This is the container of a 50 ml wide-mouth laboratory bottle, read from outside to 10 ml; 500,000 are needed a year. Heights are from the rim. A plug with a 21.2 mm band needs a bore 0.2 mm smaller, and its 23.6 mm flange rests on the rim. The screw cap has a round right-hand thread, 2.5 mm pitch, 25.7 mm across its roots and 24 mm across its crests; its 28.2 mm skirt ends 7.8 mm down. The cap pulls on the thread and presses on the rim with 390 N, and gloved fingers hold the container against 2 N m. A 1 mm sealing wire comes down from either of two opposite cap eyes, 15 mm off the axis. Room is 42 by 40 mm, 73 mm high. It is frozen full to -50 °C. The moulder can't size a neck's inside during forming.

The bore is far narrower than the room below it, so the body is extrusion blow moulded. HDPE stays tough at -50 °C and lets the level show. The neck is reamed right through to 21 mm afterwards, with a 0.5 mm lead-in that leaves a 0.7 mm flat land on the rim.

Flat walls, 39.5 by 34 mm outside, give the fingers a lever against the torque. The wall is 1.4 mm, with corner radii of 3.4 and 3.8 mm because blowing thins the corners. The 50 ml tick stands 45.8 mm above the base, below the shoulder.

The mould parts through the narrow sides. The two wire lugs lie in that plane, pinched solid, 1.2 mm thick with 1.2 mm eyes. Their tops are 8.8 mm below the rim, 1 mm clear of the skirt. A channel 0.6 mm high under the base lifts the pinch weld off the bench.

CAD program (build123d, mm):

```python
"""Body. Blown HDPE; the neck's wall lies on the thread's root, and is reamed for the plug.

Heights here are from the base, not the rim; the rim is at 64.1.
"""

import math
from build123d import *

WIDTH, DEPTH, SHOULDER_Z, DRAFT = 39.5, 34, 52.8, 1
CORNER_R, EDGE_R = 3.8, 3.4  # corners of the broad walls, and the edge round them
WALL = 1.4
ARCH_L, ARCH_H, ARCH_BLEND = 20, 0.5, 2  # in the lower edge of each narrow wall
CHANNEL_W, CHANNEL_H = 8, 0.6  # runs out through both arches, and keeps the whole pinch weld off the bench
SEAM_W, SEAM_H, SEAM_DROP = 0.2, 0.05, 5
ROOT_D, ROOT_R = 26, 0.5
RING_D, RING_Z, RING_H = 27.6, 54.6, 0.8
LUG_X, LUG_TOP, LUG_T, LUG_R = 16.6, 55.3, 1.2, 1.2
EYE_D, LUG_EYE_X, LUG_EYE_Z = 1.2, 14.8, 53.9  # for the sealing wire
MARKS_ML = (10, 20, 30, 40, 50)  # scale on the back wall
TICK_L, TICK_W, TICK_H = 8, 0.6, 0.3
RIM_Z = 64.1
THREAD_D = 25.5  # drawn plain; the round thread is 25.3 over its crests and 23.6 at its root
LIP_D, LIP_H = 23.4, 0.6  # plain land above the thread
BORE_D = 21  # reamed right through the neck; it leaves 1.3 of wall under the thread's root
LEAD_IN = 0.5  # at the bore and the thread's start
RING_TOP = RING_Z + RING_H
THREAD_TOP = RIM_Z - LIP_H - LEAD_IN


def arc_radius(chord, rise):
    """Radius of the arc that rises so far over its chord."""
    return chord**2 / (8 * rise) + rise / 2


def flask(inset=0):
    """The square part of the body; with an inset, the room inside it."""
    with BuildPart() as half:
        with Locations((0, 0, inset)):
            Box(WIDTH - 2 * inset, DEPTH / 2 - inset, SHOULDER_Z - 2 * inset, align=(Align.CENTER, Align.MIN, Align.MIN))
        draft(half.faces().filter_by(Axis.X) + half.faces().sort_by(Axis.Z)[-1:], Plane.XZ.reverse(), DRAFT)
        ends = half.faces().sort_by(Axis.Y)
        fillet(half.edges() - ends[0].edges() - ends[-1].edges(), CORNER_R - inset)
        fillet(half.faces().sort_by(Axis.Y)[-1].edges(), EDGE_R - inset)
        # Under the base the arches narrow to the channel, so that the halves drag over less of it
        ball = arc_radius(ARCH_L, ARCH_H)
        reach = (ball + CORNER_R - ARCH_H) * math.sin(math.radians(45))
        with Locations(*[(side * (WIDTH / 2 - CORNER_R + reach), 0, CORNER_R - reach) for side in (-1, 1)]):
            Sphere(ball + inset, rotation=(90, 90, 0), mode=Mode.SUBTRACT)
        if not inset:
            arches = half.faces().filter_by(GeomType.SPHERE).edges()
            fillet(arches.filter_by(lambda edge: edge.center().Y > 1), ARCH_BLEND)
        channel = arc_radius(CHANNEL_W, CHANNEL_H)
        with Locations((0, 0, CHANNEL_H - channel)):
            Cylinder(channel + inset, WIDTH, rotation=(0, 90, 0), mode=Mode.SUBTRACT)
        mirror(about=Plane.XZ)
    return half.part


def level(ml):
    """Height at which so many millilitres stand."""
    area = (WIDTH - 2 * WALL - DEPTH / 2 * math.tan(math.radians(DRAFT))) * (DEPTH - 2 * WALL)
    area -= (4 - math.pi) * (EDGE_R - WALL) ** 2
    corners = (2 - math.pi / 2) * ((CORNER_R - WALL) ** 2 * DEPTH + (EDGE_R - WALL) ** 2 * WIDTH)
    channel = 2 / 3 * CHANNEL_W * CHANNEL_H * (WIDTH - 2 * WALL)
    return WALL + (1000 * ml + corners + channel) / area


def body_outside():
    """The body as its mould forms it, without the room inside."""
    foot = SHOULDER_Z - WALL
    with BuildPart() as body:
        add(flask())
        # Neck: root, ring, thread and lip
        with BuildSketch(Plane.XZ) as neck:
            Polygon((0, foot), (ROOT_D / 2, foot), (ROOT_D / 2, RING_Z), (RING_D / 2, RING_Z), (RING_D / 2, RING_TOP),
                    (THREAD_D / 2, RING_TOP), (THREAD_D / 2, THREAD_TOP), (LIP_D / 2, RIM_Z - LIP_H),
                    (LIP_D / 2, RIM_Z), (0, RIM_Z), align=None)
            fillet(neck.vertices().group_by(Axis.X)[-1], 0.4 * RING_H)
        revolve(axis=Axis.Z)
        fillet(body.edges().filter_by(GeomType.ELLIPSE).filter_by(lambda edge: edge.length > ROOT_D), ROOT_R)
        # Lugs for the sealing wire, pinched solid between the halves
        with BuildSketch(Plane.XZ):
            with Locations((0, LUG_TOP)):
                RectangleRounded(2 * LUG_X, LUG_TOP - foot + LUG_R, LUG_R, align=(Align.CENTER, Align.MAX))
        lugs = extrude(amount=LUG_T / 2, both=True, mode=Mode.PRIVATE)
        add(lugs.fillet(LUG_T / 3, lugs.faces().filter_by(Axis.Y).edges()))
        with BuildSketch(Plane.XZ):
            with Locations((-LUG_EYE_X, LUG_EYE_Z), (LUG_EYE_X, LUG_EYE_Z)):
                Circle(EYE_D / 2)
        extrude(amount=LUG_T / 2, both=True, mode=Mode.SUBTRACT)
        # Ticks of the scale, engraved in the back half of the mould
        with BuildSketch(Plane.XZ.offset(-DEPTH / 2)):
            with Locations(*[(0, level(ml)) for ml in MARKS_ML]):
                Rectangle(TICK_L, TICK_W)
        extrude(amount=-TICK_H, taper=20)
    return body.part


throat, foot = ROOT_D / 2 - WALL, SHOULDER_Z - 2 * WALL
with BuildPart() as body:
    add(body_outside())
    # The halves leave a seam all round; it is drawn only where it stands proud at the shoulder
    with BuildSketch(Plane.XZ) as seam:
        with Locations((0, SHOULDER_Z + SEAM_H)):
            Rectangle(WIDTH + 2 * SEAM_H, SEAM_DROP, align=(Align.CENTER, Align.MAX))
        fillet(seam.vertices().group_by(Axis.Y)[-1], CORNER_R + SEAM_H)
    extrude(amount=SEAM_W / 2, both=True)
    add(flask(WALL), mode=Mode.SUBTRACT)
    with BuildSketch(Plane.XZ):
        Polygon((0, foot), (throat, foot), (throat, RING_TOP - WALL), (BORE_D / 2, RING_TOP),
                (BORE_D / 2, RIM_Z - LEAD_IN), (BORE_D / 2 + LEAD_IN, RIM_Z), (0, RIM_Z), align=None)
    revolve(axis=Axis.Z, mode=Mode.SUBTRACT)

result = body.part
```
